A robot arm's turntable swings 160° each way over a fixed deck, and must meet a soft stop between 161° and 163° in both directions. A soft steel pin stands on the deck 62 mm from the swing axis; its Ø11 mm neck rises 15 mm, and this part cushions it. The turntable's lug has radial flanks 6.5° to each side of its middle, reaches down to 8 mm above the deck, and faces away from the pin at zero; the turntable's skirt runs round at 76 mm radius, and its floor is 18 mm above the deck. Slow touches press with up to 0.7 kN; in a crash the neck bends, and pin and cushion are renewed. We need 400 a year. The pin stands outside the turntable's lip seal, and the skirt ends 1 mm above the deck, so dust and splashes can reach the cushion, and so can grease from the seal.

The angle settles the outside. At 162° the lug's flank leaves 11.5° to the pin's middle, and 62 × sin 11.5° is 12.4 mm, so a Ø25 sleeve touches on time from both sides. It also clears the skirt by 1.5 mm.

A plain length of polyurethane tube, 90 Shore A, is enough: sawn off, with no mould to pay for. It must be the ether-based kind, since damp slowly breaks down the ester-based one; a smear of grease harms neither. The bore is 10.5 mm, 0.5 under the neck, so the sleeve stretches on and holds without glue. It is 8 mm long and sits flush with the neck's end, which puts 7 mm of it in the lug's path. There 0.7 kN on 11 × 7 mm is 9 MPa, which a slow-touch test must prove. The 7.25 mm wall is the cushion.

The model, in build123d:

```python
"""J1 stop sleeve. Origin on the pin's axis, at the sleeve's lower end, which sits 7 mm above the deck; z up."""

from functools import cache
from typing import NamedTuple
from build123d import *

class Stop(NamedTuple):
    """A pin of soft steel in a polyurethane sleeve, which a cast lug meets 2 degrees past each end of a range
    The sleeve takes a slow touch. In a crash the neck bends, with a force that it cannot exceed, and the pin is renewed.
    The pin's heights and depths are measured from the casting's face."""
    spot: tuple
    neck: float
    proud: float
    sunk: float  # to the neck's foot, so that the hole leaves it room to bend
    root: float  # pressed in
    depth: float  # to the root's end
    head: float  # across, where the pin is put in from behind
    sleeve: float
    sleeve_length: float


SLEEVE_GRIP = 0.5
J1_STOP = Stop((-62, 0), 11, 15, 13.5, 22, 37, 0, 25, 8)


def stop_sleeve(stop):
    with BuildPart() as part:
        with BuildSketch():
            Circle(stop.sleeve / 2)
            Circle((stop.neck - SLEEVE_GRIP) / 2, mode=Mode.SUBTRACT)
        extrude(amount=stop.sleeve_length)
    return part.part


@cache
def make_j1_stop_sleeve():
    return stop_sleeve(J1_STOP)


result = make_j1_stop_sleeve()
```
